Each of two wrist drives in a robot's forearm needs this gear, 240 a year in all, to slow its motor by 18 : 40 and pass on 2.8 N m rated and 7.1 N m peak, in both directions, at up to 2,700 rpm in grease. It sits on an 11.98 mm shaft with a 4 x 4 x 16 mm key and is pressed by an M4 screw and washer in the shaft's end against the inner ring of a ball bearing, whose face measures 12 to 18 mm across. From that face the shaft reaches 18.5 mm, and the motor's pinion, module 1, 20°, 18 teeth, at 29 mm centres, has its teeth at 7.5 to 20 mm; the chamber round the gear has a radius of 22.5 mm and runs from 2 to 24 mm.

Module 1 at 29 mm centres gives 40 teeth and a 42 mm tip diameter, 1.5 mm clear of the chamber. The teeth lie 9 to 19 mm from the bearing, inside the pinion's width, so small axial errors don't matter.

Peak tooth force is 7.1 / 0.020 = 355 N, and over 10 mm of face the root stress stays near 90 MPa. Wear at speed decides the material: 16MnCr5, hobbed and case-hardened, with the bore then ground true to the teeth. The tooth thickness is cut 0.05 mm under, because the centres are fixed and the gear grows in the quench.

A 9 mm hub fills the space to the bearing. It is 18 mm across, so it presses on the inner ring only. The keyway runs the full length, and leaves just under 1 mm of wall at its corners in the hub, the thinnest place.

The part in CadQuery (millimetres):

```python
"""Wrist wheel. The bearing's face lies at z = 637, and distances from it run down, toward -z: the teeth's far end is at z = 618."""

from math import acos, cos, pi, radians, sin, tan
import cadquery as cq

LEAD = 0.5  # lead-in chamfer of seats and spigots
ON_FIXED_CENTRES = 0.05
KEY_WIDTH, KEY_DEPTH = 4, 1.8  # DIN 6885 for a 12 shaft: width, depth in hub

MODULE, TEETH = 1, 40
BORE = 12  # 6001 bearing's bore
HUB = 18
SHAFT_BEARING_X = 637
WHEEL_Z = (618, 628)


def radius(modules=0):
    return MODULE * (TEETH / 2 + modules)


def half_angle(r):
    """Half a tooth's angle at a radius, on a 20 degree involute."""
    base, involute = radius() * cos(radians(20)), lambda a: tan(a) - a
    thinning = ON_FIXED_CENTRES * MODULE
    return (pi * MODULE / 2 - thinning) / (2 * radius()) + involute(radians(20)) - involute(acos(base / max(r, base)))


def spot(r, side, k):
    a = 2 * pi * k / TEETH + side * half_angle(r)
    return r * cos(a), r * sin(a)


def outline(plane):
    """All teeth, the first on +x."""
    root, tip = radius(-1.25), radius(1)
    foot = radius() * cos(radians(20))
    middle = (foot + tip) / 2
    teeth = plane.moveTo(*spot(root, -1, 0))
    for k in range(TEETH):
        if k:
            teeth = teeth.lineTo(*spot(root, -1, k))
        teeth = (
            teeth.lineTo(*spot(foot, -1, k))
            .threePointArc(spot(middle, -1, k), spot(tip, -1, k))
            .threePointArc(spot(tip, 0, k), spot(tip, 1, k))
            .threePointArc(spot(middle, 1, k), spot(foot, 1, k))
            .lineTo(*spot(root, 1, k))
        )
    return teeth.close()


z0, z1 = WHEEL_Z
tip, hub, bore = radius(1), HUB / 2, BORE / 2

blank = (
    cq.Workplane("XZ")
    .polyline([
        (bore + LEAD, z0),
        (tip - LEAD, z0),
        (tip, z0 + LEAD),
        (tip, z1 - LEAD),
        (tip - LEAD, z1),
        (hub, z1),
        (hub, SHAFT_BEARING_X - LEAD),
        (hub - LEAD, SHAFT_BEARING_X),
        (bore + LEAD, SHAFT_BEARING_X),
        (bore, SHAFT_BEARING_X - LEAD),
        (bore, z0 + LEAD),
    ])
    .close()
    .revolve(360, (0, 0), (0, 1))
)

# the tooth gaps
rim = outline(cq.Workplane("XY", origin=(0, 0, z0)).circle(radius(2))).extrude(z1 - z0)

# the hub's keyway, on +x
keyway = cq.Workplane("XY", origin=(0, 0, z0)).box(
    bore + KEY_DEPTH, KEY_WIDTH, SHAFT_BEARING_X - z0, centered=(False, True, False)
)

result = blank.cut(rim).cut(keyway)
```
